This upright wall bounds the latch bay of a breaker drive. Points are y/z in mm: y back from the truck beam's face, z up from the wheel flanges.

It joins the floor (z 56), the roof (z 489) and the back, whose inner face runs 163/489, 163/276, 217/116, then level. The front lip ends at y 6; floor openings start at y 256.

Passing through:
- turning spacer, 30 across: 144/177
- rocker rod, 16: 235/86, pressing down with 3 kN
- trip shaft, 12: 62/258
- pawl pin, 12: 95/238, loaded with 1.9 kN
- pins, 10: 64/232, 124.5/149.1
- spring peg, 4: 91/274.9
- grommets for 4 mm sheet: 22 at 125/462, 16 at 58/76

A solenoid takes M4 screws at 21/202, 31/202, 21/184. A switch takes M5 at 19/346, 61/388; its 8 mm shaft, at 40/367, arrives from the front. Wiring runs down one face. We need 1,500 yearly.

The wall carries pins and rods on its bare edges, so its thickness follows from bearing pressure and from the grommets. In 4 mm S235 the rocker rod presses with 3,000 / (16 x 4) = 47 MPa and the pawl pin with 1,900 / (12 x 4) = 40 MPa. Both are low for mild steel, so no bosses are needed.

It is a flat laser-cut blank, welded to floor, roof and back. Welding can shift it, so the bearing holes are finished in line with those of the other walls afterwards. The spacer only passes through; a 34 mm hole leaves 2 mm all round.

The switch's shaft could not enter a closed hole from the front. A 10 mm slot therefore runs in from the front edge to y 45. Four pairs of 5 mm holes, 12 mm apart, take cable ties for the wiring. The plate ends at y 252, 4 mm short of the floor openings.

The model, in OpenSCAD:

```openscad
// Switch partition, drawn lying flat: x is the brief's y, y is its z, and the thickness rises along z.

$fn = 96;

CLEAR_M4 = 4.5;  // clearance holes
CLEAR_M5 = 5.5;
FRAME_T = 4;
FRAME_Y = [2, 401];
FRAME_Z = [52, 493];
BACK_Y = 167;
KNEE_Z = 276;
SHELF_Y = 218.5;
SHELF_Z = 120;
FLOOR_Z = FRAME_Z[0] + FRAME_T;
BACK_LINE = [
    [4, FRAME_Z[1] - FRAME_T / 2],
    [BACK_Y - FRAME_T / 2, FRAME_Z[1] - FRAME_T / 2],
    [BACK_Y - FRAME_T / 2, KNEE_Z],
    [SHELF_Y, SHELF_Z - FRAME_T / 2],
    [FRAME_Y[1], SHELF_Z - FRAME_T / 2]
];
PARTITION_END = 252;
LOOM_HOLE = [125, 462];
MAIN = [144, 177];
ROCKER = [235, 86];
BUSH_SEAT = 34;
PIN_D = 12;
PIVOT_D = 16;
SMALL_PIN_D = 10;
STOP_PIN = polar(34, 235, MAIN);
PAWL = [95, 238];
PAWL_STOP = [64, 232];
HALF_SHAFT = [62, 258];
HALF_SHAFT_D = 12;
RETURN_SPAN = 34;
PEG_SEAT = 4;
PAWL_PEG = polar(15, 30, PAWL);
PAWL_ANCHOR = polar(RETURN_SPAN, 120, PAWL_PEG);
AUX = [40, 367];
AUX_SCREWS = [AUX + [-21, -21], AUX + [21, 21]];
MAGNET_HOLES = [[-5, 55], [5, 55], [-5, 37]];
MAGNET_Y = 26;
MAGNET_Z = 147;
MAGNET_SCREWS = [for (h = MAGNET_HOLES) [MAGNET_Y, MAGNET_Z] + h];
LOOM_GROMMET = 22;  // holes for the grommets
GROMMET = 16;
RELEASE_HOLE = [58, 76];
TIE_HOLE = 5;  // a cable tie passes through two holes
TIE_SPAN = 12;
TIES = [[112, 375], [79, 290], [79, 205], [79, 125]];

function polar(radius, angle, centre = [0, 0]) =
    centre + radius * [cos(angle), sin(angle)];

function unit(v) = v / norm(v);

// The line that runs at a distance to the left of a line of straights.
function beside(points, distance) =
    let (
        last = len(points) - 1,
        normals = [for (i = [0 : last - 1])
            let (d = unit(points[i + 1] - points[i])) [-d.y, d.x]]
    )
    [for (i = [0 : last])
        let (m = normals[max(i - 1, 0)], n = normals[min(i, last - 1)])
        points[i] + (m + n) * distance / (1 + m * n)];

function corner(point, radius) = [point.x, point.y, radius];

// The points of an arc that rounds the corner p between two neighbours.
function rounded(before, p, after, radius) =
    let (
        back = unit(before - p),
        on = unit(after - p),
        half = acos(back * on) / 2,
        centre = p + unit(back + on) * radius / sin(half),
        a = p + back * radius / tan(half) - centre,
        b = p + on * radius / tan(half) - centre,
        start = atan2(a.y, a.x),
        sweep = (atan2(b.y, b.x) - start + 540) % 360 - 180,
        steps = ceil($fn / 4)
    )
    [for (i = [0 : steps]) polar(radius, start + sweep * i / steps, centre)];

// A closed outline of straights; a corner [u, v, radius] is rounded.
module outline(corners) {
    n = len(corners);
    points = [for (c = corners) [c.x, c.y]];
    polygon([for (k = [0 : n - 1])
        each corners[k][2] > 0
            ? rounded(points[(k + n - 1) % n], points[k], points[(k + 1) % n], corners[k][2])
            : [points[k]]]);
}

module slot(a, b, width) {
    hull()
        for (p = [a, b])
            translate(p) circle(d = width);
}

// A side plate or partition: it fills the frame's section as far back as end.
module upright(end) {
    front = FRAME_Y[0] + FRAME_T;
    inside = beside(BACK_LINE, -FRAME_T / 2);
    outline([
        [front, FLOOR_Z, FRAME_T + 1],
        [end, FLOOR_Z, FRAME_T + 1],
        [end, SHELF_Z - FRAME_T, 0],
        corner(inside[3], 2 * FRAME_T),
        corner(inside[2], 2 * FRAME_T),
        corner(inside[1], FRAME_T),
        [front, FRAME_Z[1] - FRAME_T, 0]
    ]);
}

module pierce(d, points) {
    for (p = points)
        translate(p) circle(d = d);
}

module partition() {
    difference() {
        upright(PARTITION_END);
        pierce(BUSH_SEAT, [MAIN]);
        pierce(PIVOT_D, [ROCKER]);
        pierce(LOOM_GROMMET, [LOOM_HOLE]);
        pierce(GROMMET, [RELEASE_HOLE]);
        for (side = [-1, 1])
            translate([side * TIE_SPAN / 2, 0]) pierce(TIE_HOLE, TIES);
    }
}

linear_extrude(FRAME_T)
    difference() {
        partition();
        pierce(HALF_SHAFT_D, [HALF_SHAFT]);
        pierce(PIN_D, [PAWL]);
        pierce(SMALL_PIN_D, [PAWL_STOP, STOP_PIN]);
        pierce(PEG_SEAT, [PAWL_ANCHOR]);
        pierce(CLEAR_M4, MAGNET_SCREWS);
        pierce(CLEAR_M5, AUX_SCREWS);
        slot([0, AUX.y], AUX, 10);
    }
```
